- Needed: 100 a year, for a battery-powered indoor rover.
- Job: carries the main circuit board, and keeps the battery below it from lifting.
- Datum: x from the middle plane, y rearward from midway between the axles, z from the ground.
- Tub: six posts with M3 threads, their tops at z 103, at (±40, -120), (±83, -66) and (±83, -28).
- Board: 150 x 116 mm, centred on (0, -74), underside at z 110. M3 screws at x -70, 0 and 70 on y -127 and -21, and at x -70, -26 and 70 on y -82.
- Battery: 0.9 kg, top at z 101, from y -76 to 18. A foam strip 140 x 12 x 3 mm, centred on y -24, presses on it and is squeezed by 1 mm.
- Cooling air rises from floor slots between y -111 and -85 and must reach the board's underside.
- Loads: 9 N upward if the rover is turned over, and the push of plugs into the board.

A flat plate with posts prints without support, posts up, so I make it in PETG with brass inserts. It lies straight on the tub's posts at z 103. That leaves 2 mm over the battery, just what the 3 mm foam needs to be squeezed by 1 mm.

The plate is 3 mm thick. Nine posts, 8 mm across, hold the board 4 mm above it. The button heads of the two front shelf screws lie under the board and stand only 1.7 mm above the plate, so they stay clear of it.

The plate follows the board's outline. Ears to x ±88 reach the four outer posts beside the battery. Four windows let the air through to the board. The bars left between them run where they are needed: 14 mm wide under the middle row of board screws, and 18 mm wide at the rear, where the foam strip is glued on.

The model, in build123d:

```python
"""Board shelf. Holds the battery down through a foam strip, and carries the main board"""

from build123d import *

CLEAR = {2: 2.4, 2.5: 2.9, 3: 3.4, 4: 4.5}
INSERT_LONG = 6
BATTERY = (151, 94, 65)
FOAM = (140, 12, 3)
FOAM_SQUEEZE = 1
WALL = 4
FLOOR_Z = 32
INSIDE_Z = FLOOR_Z + WALL
SHELF_POSTS, SHELF_HALF, SHELF_THICK = [(side * x, y) for side in (-1, 1) for x, y in ((40, -120), (83, -66), (83, -28))], 88, 3
SHELF_EARS, SHELF_WINDOWS = (-72, -22), [(side * 6, side * 62, *y) for side in (-1, 1) for y in ((-112, -89), (-75, -34))]
SHELF_Z = INSIDE_Z + BATTERY[2] + FOAM[2] - FOAM_SQUEEZE
BOARD, BOARD_Y, BOARD_Z = (150, 116), -74, 110
BOARD_HOLES = [(x, y) for x in (-70, 0, 70) for y in (-53, 53)] + [(x, -8) for x in (-70, -26, 70)]
CUT, CENTRE = Mode.SUBTRACT, [(0, 0)]


def prism(sketch, a, b, on=Plane.XY, mode=Mode.ADD):
    extrude(on.offset(a) * sketch, b - a, dir=on.z_dir, mode=mode)


def rod(d, a, b, at=CENTRE, on=Plane.XY, mode=Mode.ADD):
    with BuildSketch(mode=Mode.PRIVATE) as s:
        with Locations(*at):
            Circle(d / 2)
    prism(s.sketch, a, b, on, mode)


def bore(d, a, b, at=CENTRE, on=Plane.XY):
    rod(d, a, b, at, on, CUT)


def insert_holes(size, z, way, at, on=Plane.XY, deep=INSERT_LONG + 1.5):
    bore(size + 1, z, z + way * deep, at, on)


def plan(x0, x1, y0, y1, front_r=0, back_r=None):
    """A rectangle with its corners at y0 and at y1 rounded."""
    with BuildSketch(mode=Mode.PRIVATE) as s:
        with Locations(((x0 + x1) / 2, (y0 + y1) / 2)):
            Rectangle(abs(x1 - x0), abs(y1 - y0))
        for y, r in ((y0, front_r), (y1, front_r if back_r is None else back_r)):
            if r:
                fillet([v for v in s.vertices() if abs(v.Y - y) < 1e-6 and min(abs(v.X - x0), abs(v.X - x1)) < 1e-6], r)
    return s.sketch


def block(x0, x1, y0, y1, z0, z1, r=0, mode=Mode.ADD):
    prism(plan(x0, x1, y0, y1, r), z0, z1, mode=mode)


posts = [(x, y + BOARD_Y) for x, y in BOARD_HOLES]
with BuildPart() as shelf:
    block(-BOARD[0] / 2, BOARD[0] / 2, BOARD_Y - BOARD[1] / 2, BOARD_Y + BOARD[1] / 2, SHELF_Z, SHELF_Z + SHELF_THICK, 5)
    block(-SHELF_HALF, SHELF_HALF, *SHELF_EARS, SHELF_Z, SHELF_Z + SHELF_THICK, 5)
    for window in SHELF_WINDOWS:
        block(*window, SHELF_Z, SHELF_Z + SHELF_THICK, 6, CUT)
    rod(8, SHELF_Z, BOARD_Z, posts)
    insert_holes(3, BOARD_Z, -1, posts)
    bore(CLEAR[3], SHELF_Z, SHELF_Z + SHELF_THICK, SHELF_POSTS)

result = shelf.part
```
